Two M4 × 16 socket screws, with 7 mm heads, hold a 1 mm steel band against the flat front of a motor housing, and each needs a piece under its head to take up surplus length. In the housing the thread begins 3.5 mm below the surface and should be engaged for at least 4 mm, while the tip must not go deeper than 10.5 mm, where the motor's inside begins. The screws come out whenever the brushes are changed; the place is dusty and damp, and 20 pieces are needed a year.

The screw must reach between 7.5 and 10.5 mm into the housing. After the 1 mm band, that leaves 4.5 to 7.5 mm to fill under the head. I take 6 mm: the tip then stops at 9 mm, with 5.5 mm of thread engaged and 1.5 mm in hand before the motor's inside.

A plain ring does it. The bore is 4.5 mm, the usual clearance for M4. The outside is 8 mm, so the 7 mm head bears fully on the end face, and the wall is 1.75 mm.

It is drilled, turned and parted off from free-cutting bar, which suits a piece this small. The bore's edge at the parted end can only be reached once the ring is off the bar, and is then chamfered by hand with a countersink. The ends have 0.2 mm chamfers, so no burr marks the band. Zinc plating keeps the ring from rusting to the screw.

The model, in build123d:

```python
"""Band spacer."""

from build123d import *

EDGE = 0.4  # chamfer of turned edges
CLEAR = {3: 3.4, 4: 4.5, 5: 5.5, 6: 6.6, 8: 9.0, 10: 11.0}  # ISO 273 medium
BAND_SPACER_D = 8
BAND_SPACER = 6


def half_section(outside, inside=(), start=0.0, edge=EDGE):
    """Half section of a turned piece. Steps are (diameter, end) or (diameter, diameter, end) for a taper; outer corners are chamfered."""

    def run(steps):
        points, z = [], start
        for *diameters, end in steps:
            points += [(diameters[0] / 2, z), (diameters[-1] / 2, end)]
            z = end
        return points

    ring = run(outside) + run(inside or [(0, outside[-1][-1])])[::-1]
    ring = [Vector(p) for k, p in enumerate(ring) if p != ring[k - 1]]
    points = []
    for before, corner, after in zip(ring[-1:] + ring, ring, ring[1:] + ring[:1]):
        back, on = before - corner, after - corner
        sharp = corner.X > 0 and on.normalized().cross(back.normalized()).Z > 0.9
        cut = round(min(edge, 0.4 * back.length, 0.4 * on.length), 2)
        points += [corner + back.normalized() * cut, corner + on.normalized() * cut] if sharp and cut >= 0.15 else [corner]
    with BuildSketch(Plane.XZ) as section:
        Polygon(*points, align=None)
    return section.sketch


bore = CLEAR[4]
outside = BAND_SPACER_D
length = BAND_SPACER
edge = 0.2

with BuildPart() as part:
    revolve(half_section([(outside, length)], [(bore, length)], edge=edge), Axis.Z)

result = part.part
```
